- Middle bearing of a built-up crank in a walking robot. It also joins the two crank discs beside it.
- It turns in a fixed plastic sheet 3 mm thick, with a reamed 12.0 mm bore.
- The discs are 2.85 to 3.15 mm plastic, 9.0 mm apart face to face. Each has a centre hole 7.9 mm in diameter with flats 5.1 mm apart.
- The crank pins in the two discs must stay 180 degrees apart.
- An M3 thread at each end pulls its disc on with about 500 N, through a 12 mm washer.
- It passes on 0.1 N m at 60 rpm and runs dry.
- Make 200 a year.

The discs are soft, so the clamp force needs area. A body 11.8 mm across runs in the bore with 0.2 mm of play and leaves a shoulder of 72 mm² around each disc's hole. That is 7 MPa at 500 N. With a friction coefficient of 0.15 at about 4.5 mm radius, the shoulder holds roughly 0.3 N m, three times the torque.

The ends are 7.8 mm across with flats 5.0 mm apart. The flats line up the crank pins and need not carry the drive. At 2.7 mm long, the ends stay below the thinnest disc's face, so the washer always presses on the disc.

Aluminium 6061 holds an M3 thread, tapped from both ends, and slides dry in plastic. The piece is turned, and the flats are milled afterwards. The body is 9.0 mm long, as the discs' spacing asks.

CAD program (CadQuery, mm):

```python
"""Journal. Runs in the bridge. Each web is clamped to a full shoulder, whose friction carries the torque; the flats keep the pins opposed."""

import cadquery as cq

SHEET = 3                           # extruded, and sold +-0.15; hips and crank hold the same number of sheets, so that cancels between them
PLAY = 0.05                         # at each face in a stack of links: its nut is run up snug, then backed off a third of a turn; more lets a leg rock sideways
SPACER_L = 3
GEAR_GAP = 0.2
FLANGE_T = 1.8
LEAD_IN = 0.3
NECK_L = 2.7
WEB_NUT_T = 1.2
SLEEVE_L = 18.8                                           # four bars and two spacers, with 0.14 to spare on the thickest sheet
JOURNAL_D = 11.8
KEY_D = 7.8
KEY_FLATS = 5
NUT = {3: (5.5, 2.4), 4: (7, 3.2)}  # ISO 4032: across flats, height
THIN_NUT = 1.8                      # DIN 439 M3: height
WIDE_WASHER_T = 0.8
LAYER = SHEET + PLAY
INNER_X = NUT[4][1] + 3 * SPACER_L + PLAY                 # first layer of the inner legs
MID_NUT_X = INNER_X + 4 * LAYER + 3 * SPACER_L
BRIDGE_X = MID_NUT_X + NUT[4][1]
OUTER_X = BRIDGE_X + SHEET + NUT[4][1] + 3 * SPACER_L + PLAY
GEAR_X = FLANGE_T + GEAR_GAP
INNER_SLEEVE_X = GEAR_X + 2 * SHEET + WEB_NUT_T
MID_WEB_X = INNER_SLEEVE_X + SLEEVE_L + THIN_NUT + WIDE_WASHER_T
OUTER_SLEEVE_X = OUTER_X - SPACER_L - 2 * PLAY
OUTER_WEB_X = OUTER_SLEEVE_X - NUT[3][1] - WIDE_WASHER_T - SHEET
JOURNAL_X = MID_WEB_X + SHEET
JOURNAL_L = OUTER_WEB_X - JOURNAL_X                       # between its shoulders


def stepped(*steps):
    """A turned piece of (diameter, length) steps up from z = 0, with a lead-in at each end."""
    part = cq.Workplane("XY")
    z = 0
    for diameter, length in steps:
        part = part.union(cq.Workplane("XY", origin=(0, 0, z)).circle(diameter / 2).extrude(length))
        z += length
    return part.faces("<Z or >Z").edges().chamfer(LEAD_IN)


JOURNAL_STEPS = [(KEY_D, NECK_L), (JOURNAL_D, JOURNAL_L), (KEY_D, NECK_L)]

blank, length = stepped(*JOURNAL_STEPS), JOURNAL_L + 2 * NECK_L
journal = blank.faces(">Z").workplane(origin=(0, 0, 0)).hole(3)  # M3, tapped from both ends
for z in (0, length - NECK_L):
    journal = journal.cut(
        cq.Workplane("XY", origin=(0, 0, z))
        .rarray(1, (JOURNAL_D + KEY_FLATS) / 2, 1, 2)
        .rect(JOURNAL_D, (JOURNAL_D - KEY_FLATS) / 2)
        .extrude(NECK_L)
    )

result = journal
```
